This is the front end of a 60 mm square servo motor, and its mounting face is z = 0. Below that lies a gearbox with a 50 mm recess 3.2 mm deep, four M4 threads on a 70 mm circle at 45°, an O-ring of 42 to 46 mm under the recess and a clamp of 17.7 mm radius turning up to z = −1.5. Above, the motor's housing starts at z = 8 with a 54 mm bore and M3 threads at (16.5, 26.5) and its quarter turns, the winding starts at z = 15.5, and the 15 mm shaft needs a 15 × 32 × 9 mm bearing from z = 6 and a 15 × 25 × 5 mm grease seal below it. The joint must keep out water jets and pass on the motor's heat; 800 are needed a year.

Aluminium 6061 leads heat to the gearbox and machines quickly. I saw it from square bar and turn the rear spigot and the bearing seat in one chucking, so that the rotor runs true in the housing.

The gearbox pilot is 49.97 mm and 3 mm high. Its end face, from 39 mm outward, covers the O-ring, and the 39 mm bore gives the clamp 1.8 mm of room. The rear spigot is 53.97 mm with an O-ring groove and ends at z = 14, 1.5 mm short of the winding. The bearing therefore sits in 8 of its 9 mm. A 25 mm pocket beneath takes the seal.

The housing's M3 screws come from the front, where heads would foul the gearbox. Each gets a notch 6.6 mm wide and 5.5 mm deep, open to the side. The head lies 2.5 mm below the face, with 2.5 mm of metal under it.

The part in CadQuery (millimetres):

```python
"""Motor flange. Carries the front bearing and the seal. Origin: the mounting face."""

import math
import cadquery as cq

EDGE = 0.5
FINE = 0.3
PILOT_PLAY = 0.03
CLEARANCE = {2: 2.2, 2.5: 2.7, 3: 3.4, 4: 4.5, 5: 5.5, 6: 6.6}
MOTOR_ORING = (51.5, 1.5, 51.6, 2)
FRONT_SEAT, FRONT_W = 32, 9  # 6002
SHAFT_SEAL_D, SHAFT_SEAL_W = 25, 5
MOTOR_W = 60
MOTOR_PCD = 70
PILOT_D = 50
PILOT_H = 3
MOTOR_FLANGE_T, MOTOR_CORNER_D, FLANGE_NOTCH_H = 8, 80, 5.5
TIE_X, TIE_Y = 16.5, 26.5
TIES = [(-TIE_X, -TIE_Y), (TIE_Y, -TIE_X), (TIE_X, TIE_Y), (-TIE_Y, TIE_X)]
HEAD_NOTCH = 3.3
MOTOR_BORE = 54
JOINT_GROOVE = 2.2
PILOT_BORE, PILOT_FLOOR, SEAL_LIP_D, FRONT_SEAT_Z = 39, 0.5, 19, 6
COIL_GAP = 1.5  # between the motor's flange and the winding's end turns
STACK_Z = 21
COIL_OVER = 5.5


def broken(corners):
    """Corners (diameter, z) or (diameter, z, chamfer) of a turned section, as points (radius, z)."""
    points, out = [(c[0] / 2, c[1]) for c in corners], []
    for k, (corner, here) in enumerate(zip(corners, points)):
        if len(corner) == 2:
            out.append(here)
            continue
        for there in (points[k - 1], points[(k + 1) % len(points)]):
            share = corner[2] / math.dist(here, there)
            out.append(tuple(a + (b - a) * share for a, b in zip(here, there)))
    return out


def turned(corners):
    """A turned piece, its half section revolved about Z."""
    return cq.Workplane("XZ").polyline(broken(corners)).close().revolve(360, (0, 0, 0), (0, 1, 0))


def ring(bore, outside, z0, z1):
    return turned([(bore, z0), (outside, z0), (outside, z1), (bore, z1)])


def oring_groove(oring, z):
    _, cord, floor, width = oring
    return ring(floor, floor + 4 * cord, z - width / 2, z + width / 2)


JOINT_D, FRONT_TOP = MOTOR_BORE - PILOT_PLAY, FRONT_SEAT_Z + FRONT_W
SHAFT_SEAL_Z, MOTOR_FLANGE_TOP = FRONT_SEAT_Z - FINE - SHAFT_SEAL_W, STACK_Z - COIL_OVER - COIL_GAP
MOTOR_FLANGE_SECTION = [
    (PILOT_BORE, -PILOT_H, FINE), (PILOT_D - PILOT_PLAY, -PILOT_H, FINE), (PILOT_D - PILOT_PLAY, 0),
    (MOTOR_CORNER_D, 0, EDGE), (MOTOR_CORNER_D, MOTOR_FLANGE_T), (JOINT_D, MOTOR_FLANGE_T), (JOINT_D, MOTOR_FLANGE_TOP, EDGE),
    (FRONT_SEAT, MOTOR_FLANGE_TOP, EDGE), (FRONT_SEAT, FRONT_SEAT_Z),
    (SHAFT_SEAL_D, FRONT_SEAT_Z, FINE), (SHAFT_SEAL_D, SHAFT_SEAL_Z), (SEAL_LIP_D, SHAFT_SEAL_Z),
    (SEAL_LIP_D, -PILOT_FLOOR), (PILOT_BORE, -PILOT_FLOOR)]

x, y = TIES[0]
flange = (
    turned(MOTOR_FLANGE_SECTION)
    .cut(oring_groove(MOTOR_ORING, MOTOR_FLANGE_T + JOINT_GROOVE))
    .intersect(cq.Workplane("XY").box(MOTOR_W, MOTOR_W, 2 * FRONT_TOP))
    .copyWorkplane(cq.Workplane("XY", origin=(0, 0, FRONT_TOP)))
    .polarArray(MOTOR_PCD / 2, 45, 360, 4)
    .hole(CLEARANCE[4])
    .copyWorkplane(cq.Workplane("XY", origin=(0, 0, FRONT_TOP)))
    .pushPoints(TIES)
    .hole(CLEARANCE[3])
)
notch = (  # for a screw's head, open to the side
    cq.Workplane("XY")
    .center(x, -MOTOR_W / 2)
    .slot2D(2 * (y + MOTOR_W / 2 + HEAD_NOTCH), 2 * HEAD_NOTCH, 90)
    .extrude(FLANGE_NOTCH_H)
)
for k in range(4):
    flange = flange.cut(notch.rotate((0, 0, 0), (0, 0, 1), 90 * k))

result = flange
```
